- One of two free wheels that carry the tail of a light cleaning robot over hard floors.
- Turns on a fixed steel pin of 2 mm, whose axis is 12 mm above the floor.
- Comes through an opening 10 mm wide and 25.6 mm long in the robot's base, centred on the pin. The hood above has its ceiling 13 mm over the pin's axis and is 10 mm wide at its foot, 1 mm below that axis; its side walls lean in by 1° each toward the ceiling.
- Carries 2 N at 0.21 m/s, and is scuffed sideways when the robot turns.
- Meets damp floors, grit and hair; must not mark the floor.
- 400,000 a year.

The pin's height fixes the diameter at 24 mm. The load is so small that the wheel can run straight on its pin: 2 N over 2 x 9.6 mm is 0.1 MPa. Polypropylene takes that without a bush, does not mind water and is cheap.

The tread is 8 mm wide, with hubs that stand out 0.8 mm on each side. The hubs touch the hood first, on a small radius, so the rim does not rub. They leave 0.28 mm of side play in all, as the hood's leaning walls are 9.88 mm apart at the top of the hubs.

The tread is crowned: its radius falls by 0.15 mm toward both edges, which are rounded to 0.8 mm. It slides more easily sideways in a turn, and both mould halves draw off from a parting line at the crown.

Deep recesses from each face leave a 1.5 mm web and a rim of 1.7 to 2 mm, so the wheel cools round and uses little material.

The model, in CadQuery:

```python
"""Idler wheel. The pin's axis, level in the robot, is z here; z = 0 is the middle of the tread."""

from math import radians, tan
import cadquery as cq

THIN = 1.5  # the web
RIB_DRAFT = 0.6
PLAY = 0.2  # between mouldings, and in running fits on the diameter
LEAD_IN = 0.3
HUB_D = 5.6
PIN_D = 2
IDLER_D = 24
IDLER_W = 8


def lean(height, draft):
    return height * tan(radians(draft))


def turned(*points):
    """Revolves a section of (radius, height) points about z."""
    return cq.Workplane("XZ").polyline(points).close().revolve(360, (0, 0), (0, 1))


def dished(inner, outer, z0, z1):
    """The ring to core out of a wheel's face, from z0 to z1."""
    slope = lean(abs(z1 - z0), 3)
    return turned((inner, z0), (outer, z0), (outer - slope, z1), (inner + slope, z1))


r, half = IDLER_D / 2, IDLER_W / 2
wheel = (
    turned((0, -half), (r - 0.15, -half), (r, 0), (r - 0.15, half), (0, half))
    .faces("|Z")
    .edges()
    .fillet(0.8)
)

dish = dished(HUB_D / 2 - 0.3, r - 1.8, half, THIN / 2)
boss = (
    cq.Workplane("XY", origin=(0, 0, half))
    .circle((HUB_D - 0.6) / 2)
    .extrude(0.8, taper=RIB_DRAFT)
)
wheel = wheel.cut(dish).cut(dish.mirror("XY")).union(boss).union(boss.mirror("XY"))

# Pin hole, chamfered at the top
wheel = (
    wheel.faces(">Z")
    .workplane(origin=(0, 0, 0))
    .hole(PIN_D + PLAY)
    .faces(">Z")
    .edges(cq.selectors.RadiusNthSelector(0))
    .chamfer(LEAD_IN)
)

result = wheel
```
